Oil on the rod side of a counterbalance cylinder pulls on this piston, with 36 kN at full stroke, 56 kN if that stroke is fast and at 55 °C, and 75 kN at the relief pressure. It runs in a 64 mm ground bore. The rod ends in a shoulder 34.9 mm across with a 0.5 mm chamfer, then a 26 mm neck 11 mm long with an O-ring, then an M24 × 2 thread that stops 39 mm from the shoulder. At the end of travel 43 mm is left between shoulder and cylinder floor. It carries a seal of 64 × 53 × 6.2 mm and two guide bands, 9.5 mm wide and 1.5 mm thick. It is tightened with 400 N m, about 95 kN, from the face away from the rod. We build 400 cylinders a year.

Preload has to exceed the greatest pull, so that the thread feels under half of each stroke's swing: 95 kN against 75. That force presses on the ring between the counterbore's mouth, 27.2 mm across, and the shoulder's chamfer, 33.9 mm across: 322 mm², at 295 MPa. Continuous-cast ductile iron bears this in compression, turns quickly and is kind to the bore if a guide band wears out.

Length is 40 mm, which keeps 3 mm from the floor. The body is 63.5 mm across and never touches the bore, since the bands in their 61 mm grooves carry it. They sit at both ends for the longest guide, with the seal in a 53 mm groove between them.

The 26 mm counterbore, 12 mm deep, takes the neck and its O-ring with 1 mm to spare, so the shoulder seats and no oil creeps along the thread. Four 8 mm holes on a 43 mm circle take a face spanner. They are 10 mm deep and stop before the seal groove.

The part in build123d (millimetres):

```python
"""Piston. z = 0 is the face away from the rod; the rod's shoulder bears on the face at z = 40."""

import math
from collections import namedtuple
from functools import cache
from build123d import *

FLAT_D = 22
LEAD = 0.6
BORE_D = 64
PISTON_L = 40
ROD_NECK = 26
ROD_NECK_L = 12
PISTON_GROOVES = [(61, 3.5, 13.2), (53, 16.8, 23.2), (61, 26.8, 36.5)]  # guide ring, seal, guide ring
PISTON_KEY_PCD, PISTON_KEY_HOLE = 43, (8, 10)  # for a face spanner


def polar(r, angle):
    return r * math.cos(math.radians(angle)), r * math.sin(math.radians(angle))


def circle_of(place, pcd, angles, z=0, start=0):
    """Places on a bolt circle, at the angles given or at so many even steps."""
    angles = [start + 360 * k / angles for k in range(angles)] if isinstance(angles, int) else angles
    return [place * Pos(*polar(pcd / 2, a), z) for a in angles]


def outline(corners):
    """A polygon; a third number at a corner is its radius."""
    with BuildSketch() as sketch:
        Polygon(*[c[:2] for c in corners], align=None)
        for radius in sorted({c[2] for c in corners if len(c) > 2}):
            fillet([sketch.vertices().sort_by_distance(c[:2])[0] for c in corners if c[2:] == (radius,)], radius)
    return sketch.sketch


def half_section(corners):
    """The (r, z) outline of a piece that is round about z."""
    return Plane.XZ * outline(corners)


def turned(corners, place=Location()):
    with BuildPart() as part:
        revolve(half_section(corners), Axis.Z)
    return place * part.part


Drilled = namedtuple("Drilled", "place d depth m pitch thread lead reamed flat", defaults=(0, 0, 0, 0, False, False))  # place: on the face or on a cast flat, z out of the metal


def plain(places, d, depth, lead=0, reamed=False):
    return [Drilled(p, d, depth, lead=lead, reamed=reamed) for p in places]


@cache
def drill_shape(d, depth, m, thread, lead):
    mouth = [(m / 2, lead), (m / 2, -thread), (d / 2, -thread)] if m else [(d / 2, lead)]
    return turned([(0, lead), *mouth, (d / 2, -depth), (0, -depth - 0.3 * d)])


def cast_flats(holes):
    """Where a nut or a screw's head bears on a curved skin, the pattern is flattened."""
    flat = turned([(0, 0), (FLAT_D / 2, 0), (FLAT_D / 2 + 6, 1.6), (0, 1.6)])
    return [h.place * flat for group in holes.values() for h in group if h.flat]


def drill(holes):
    """Cuts named groups of holes in the piece that is being built."""
    for flat in cast_flats(holes):
        add(flat, mode=Mode.SUBTRACT)
    add([h.place * drill_shape(h.d, h.depth, h.m, h.thread, h.lead) for group in holes.values() for h in group], mode=Mode.SUBTRACT)


FLIP = Rot(180, 0, 0)


def grooved(r, *grooves):
    return [point for d, start, stop in grooves for point in ((r, start), (d / 2, start), (d / 2, stop), (r, stop))]


def piston_profile():
    r, neck, floor = BORE_D / 2 - 0.25, ROD_NECK / 2, PISTON_L - ROD_NECK_L
    inside = [(neck + LEAD, PISTON_L), (neck, PISTON_L - 1.8), (neck, floor), (12, floor)]
    return [(12, 0), (r - 1, 0), (r, 1), *grooved(r, *PISTON_GROOVES), (r, PISTON_L - 1), (r - 1, PISTON_L), *inside]


def piston_holes():
    return {"key": plain(circle_of(FLIP, PISTON_KEY_PCD, 4), *PISTON_KEY_HOLE)}


profile = piston_profile()
holes = piston_holes()

with BuildPart() as part:
    revolve(half_section(profile), Axis.Z)
    if holes:
        drill(holes)

result = part.part
```
